Design the piece that takes up the play between a transformer's core and its coil, so that the coil cannot rattle at twice the mains frequency. The coil's insulating tube is 94 mm long, with an opening of 65 x 70 mm and 2 mm corner radii. The core leg inside it is a stack of steel sheets, 64 mm wide and 66 mm thick, which leaves a 2 mm gap at the front and another at the back. One piece goes into each gap, so 200 are needed a year.

It is driven in from above along the flat face of the outermost sheet. Sheets of 0.5 mm are added to the stack beforehand until the fit is tight. Measured from the tube's mid-height, steel angles later cover the core's face from 49 mm upward and from 50.5 mm downward. The core is earthed and the winding round the tube is at mains voltage. Under a lasting overload the coil may reach an estimated 160 °C, and varnish is baked over everything.

Since extra core sheets set the tightness, the piece needs no taper along its length. It is a flat strip 2 mm thick, sawn from glass-epoxy laminate, which needs no tooling for 200 pieces a year. Laminate also adds 2 mm of insulation between the earthed core and the winding on these two faces. Ordinary G10 is not rated for 160 °C, so the strip is ordered in the heat-resistant grade, G11.

The width is 56 mm. The flat part of the tube's opening is 65 - 2 x 2 = 61 mm wide, so each edge stays 2.5 mm clear of the corner radius. A strip as wide as the 64 mm leg would jam its square edges in those radii.

At 94 mm it is as long as the tube and supports all of it but the last 3.5 mm at the tip, yet stays clear of the angles above and below. One slanted saw cut at 30 degrees makes a chisel tip about 3.5 mm long. The tip's edge runs along the steel sheet, and the slope faces the tube and eases its rim outward as the strip is driven in.

The part in CadQuery (millimetres):

```python
"""Wedge, drawn lying down: +Y is up once it is fitted, Y = 0 is the tube's mid-height, and the face at Z = 0 lies on the core."""

from math import radians, tan
import cadquery as cq

WEDGE_W, WEDGE_T, WEDGE_TIP = 56, 2, 30  # chisel tip in degrees; sheets are added to the stack until the wedges drive tight
COIL_H = 90
CHEEK_T = 2
TUBE_H = COIL_H + 2 * CHEEK_T

tip = WEDGE_T / tan(radians(WEDGE_TIP))
wedge = (
    cq.Workplane("YZ")
    .polyline([(-TUBE_H / 2, 0), (TUBE_H / 2, 0), (TUBE_H / 2, WEDGE_T), (tip - TUBE_H / 2, WEDGE_T)])
    .close()
    .extrude(WEDGE_W / 2, both=True)
)

result = wedge
```
